- Carries an 8 kg camera head on top of a robot's mast fork. The head must come off as a unit and return to the same place.
- Datum: centre of the top face; y forward.
- Head's foot, 112 x 100 mm: M6 threads at x ±46, y ±38; for 6 mm dowels, a hole at (-46, 0) and a slot at (46, 16) that points at it. A 15-way D-sub connector mates at the centre as the faces meet. It sits 4.4 mm below the face, is 7 deep behind its flange, and needs 9 more for its wires.
- Fork: two cheeks 22 mm thick, inner faces at x ±17, tops 18 mm below the datum, M6 threads at x ±28, y 8 and -36.
- The mast's end turns in the fork, with a 35 mm radius round an axis 66 below the datum at y -14. Cables come up from it.
- Push: 165 N forward, 120 mm above the datum.
- Rain must not reach the connector.
- 100 a year.

The connector sets the depth. With its wires it needs 4.4 + 7 + 9 = 20.4 mm, more than the 18 mm plate. A web 8 mm deep therefore hangs between the cheeks and leaves a 5.6 mm floor, with a 12 mm hole for the cables' grommet. The web is 33.8 wide in the 34 mm fork, clears the mast's end by 5 mm, and keeps rain off the cables below.

Round the connector runs a groove 2 wide and 1.1 deep, for an O-ring of 1.5 mm cord, which is squeezed by 0.4. The dowels stand outside it. The cheeks' two front screws, 29 mm from the centre, stand inside it, and water can creep up their 6.6 mm holes from the joint under the plate. The ring alone therefore does not keep the connector dry, so a bead of sealant goes round both holes on the cheeks' tops before the plate is screwed down. The bead stays whole when the head comes off, but must be laid afresh if the plate does.

The dowel holes are 5.98 mm and 9 deep, so the pins stay in this piece when the head comes off.

All screw heads are sunk: the cheeks' screws from above, under the head, and the head's from below, where a key reaches them beside the cheeks. Even if one cheek takes the whole push, each of its screws sees only 165 x 0.138/0.044 = 520 N.

The plate is 140 x 120 mm, milled from 6061 on both sides.

The model, in CadQuery:

```python
"""Platform. Its web fills the fork between the cheeks, and roofs the mast's end. The origin is the centre of the plate's underside, 18 below the datum."""

import cadquery as cq

PIN_GRIP = 0.02  # by which a dowel's hole is reamed under, in the piece that keeps it
LINK_R = 35
FORK_GAP = 17
HEAD_CHEEK = 22
BUSH_D = 12
PLUG_SCREWS = 33.3
PLUG_SUNK = 4.4
PLUG_BACK = (26, 9, 7)
PLUG_POCKET = (28, 13, 3)
WIRE_ROOM = 9
PLATFORM = (140, 120, 18)
PLATFORM_Y = 14
PLATFORM_WEB = 8
HEAD_CHEEK_SCREW = 22
PAN_BASE_SCREWS = (92, 76)
HEAD_DOWELS = ((-46, 0), (46, 16))  # out of line, so that the head goes on one way only
HEAD_DOWEL = 6
HEAD_DOWEL_SUNK = 9
FOOT_SEAL = 74.5
CORD_GROOVE = 2
CORD_DEPTH = 1.1
PITCH = {3: 0.5, 4: 0.7, 5: 0.8, 6: 1, 8: 1.25}
CLEARANCE = {3: 3.4, 4: 4.5, 5: 5.5, 6: 6.6, 8: 9}
COUNTERBORE = {4: (8, 4.5), 5: (10, 5.5), 6: (11, 6.5), 8: (15, 8.5)}


def patch(length, width, corner):
    """A rectangle with rounded corners."""
    return cq.Sketch().rect(length, width).vertices().fillet(corner)


length, width, height = PLATFORM
top = cq.Workplane("XY", origin=(0, 0, height))
underside = cq.Workplane(cq.Plane(origin=(0, 0, 0), xDir=(1, 0, 0), normal=(0, 0, -1)))
plug_floor = cq.Workplane("XY", origin=(0, 0, height - PLUG_SUNK))

web = (
    cq.Workplane("XY", origin=(0, -PLATFORM_Y, 0))
    .placeSketch(patch(2 * FORK_GAP - 0.2, 2 * LINK_R, 2))
    .extrude(-PLATFORM_WEB)
)
platform = cq.Workplane("XY").placeSketch(patch(length, width, 4)).extrude(height).union(web)

# the front two open inside the O-ring: sealant goes round them on the cheeks' tops
platform = (
    platform.copyWorkplane(top)
    .center(0, -PLATFORM_Y)
    .rarray(2 * FORK_GAP + HEAD_CHEEK, 2 * HEAD_CHEEK_SCREW, 2, 2)
    .cboreHole(CLEARANCE[6], *COUNTERBORE[6], depth=height)
)
platform = (
    platform.copyWorkplane(underside)
    .rarray(*PAN_BASE_SCREWS, 2, 2)
    .cboreHole(CLEARANCE[6], *COUNTERBORE[6], depth=height)
)
platform = platform.copyWorkplane(top).pushPoints(HEAD_DOWELS).hole(HEAD_DOWEL - PIN_GRIP, HEAD_DOWEL_SUNK)
platform = platform.copyWorkplane(top).pushPoints([(0, 0)]).hole(BUSH_D)

# one half of a pair of plugs that mate as the two faces meet, with room for the wires behind it
platform = platform.copyWorkplane(top).placeSketch(patch(42, 15, 3)).cutBlind(-PLUG_SUNK)
platform = (
    platform.copyWorkplane(top)
    .placeSketch(patch(*PLUG_POCKET))
    .cutBlind(-(PLUG_SUNK + PLUG_BACK[2] + WIRE_ROOM))
)
platform = platform.copyWorkplane(plug_floor).rarray(PLUG_SCREWS, 1, 2, 1).hole(3, 6.5)
platform = (
    platform.copyWorkplane(plug_floor)
    .rarray(PLUG_SCREWS, 1, 2, 1)
    .hole(3 - PITCH[3], 6.5 + 3 * PITCH[3])
)

# an O-ring keeps rain from the plug
platform = (
    platform.copyWorkplane(top)
    .circle((FOOT_SEAL + CORD_GROOVE) / 2)
    .circle((FOOT_SEAL - CORD_GROOVE) / 2)
    .cutBlind(-CORD_DEPTH)
)

result = platform
```
